- Rear wall of a shallow drawer; it keeps the contents in and the two sides apart.
- Datum: rear edge of the floor's upper face, at the middle.
- Sides: inner faces 306.5 apart, running to the datum's plane, with rims 110.2 above the floor.
- At least 470 of the floor's 490 length must stay usable in front of the wall.
- Load: up to 20 kg of contents sliding against it when the drawer is pushed shut hard.
- Hands reach over its top edge. Dry office.
- 40,000 a year, two in each pedestal.

Welding decides which way the flanges point. Turned to the rear, out of the drawer, they stay open to both electrodes and leave the inside smooth. They are 14 wide at the bottom and sides, wide enough for spot welds, and end level with the floor's edge. The wall's face is then 14 from the rear end, and 476 of the floor stays in front of it.

It stands 110.2 high, level with the rims. The top edge is folded back 7 mm, which stiffens the middle of the wall against sliding contents and gives hands a bend in place of a cut edge.

The sheet is 0.76 mild steel. A progressive die blanks it and turns the bottom and sides, a brake turns the top, and it is powder coated in the finished drawer.

CAD program (OpenSCAD, mm):

```openscad
// Box back. Its origin is on the floor, at the middle of the wall's front face, 14 ahead of the datum; Y points to the rear.

$fn = 96;

T = 0.76;  // 22 gauge
R = 1;  // inside radius of bends
GAP = 0.5;  // room between flanges
CORNER = R + T + GAP;  // a flange stops so far short of a corner
LAP = 14;  // spot-welded flanges
BODY_W = 308;
BOX_SIDE = 111;

h = BOX_SIDE - T;
x = BODY_W / 2 - T;
length = BODY_W - 2 * (T + CORNER);
bend = R + T;  // outside radius of bends

// Points of a quarter circle about c, from angle a to angle b
function arc(c, r, a, b) =
    let (n = $fn / 4)
    [for (i = [0:n]) let (t = a + (b - a) * i / n) c + r * [cos(t), sin(t)]];

// A wall across a drawer's body, flanged toward the rear
module wall() {
    translate([-length / 2, 0, 0])
        rotate([90, 0, 90])
            linear_extrude(length)
                polygon(concat(
                    [[LAP, 0]],
                    arc([bend, bend], bend, 270, 180),
                    arc([bend, h - bend], bend, 180, 90),
                    [[LAP / 2, h], [LAP / 2, h - T]],
                    arc([bend, h - bend], R, 90, 180),
                    arc([bend, bend], R, 180, 270),
                    [[LAP, T]]
                ));
}

module sides() {
    translate([0, 0, CORNER])
        linear_extrude(h - 2 * CORNER)
            polygon(concat(
                [[-x, LAP]],
                arc([bend - x, bend], bend, 180, 270),
                arc([x - bend, bend], bend, 270, 360),
                [[x, LAP], [x - T, LAP]],
                arc([x - bend, bend], R, 360, 270),
                arc([bend - x, bend], R, 270, 180),
                [[T - x, LAP]]
            ));
}

union() {
    wall();
    sides();
}
```
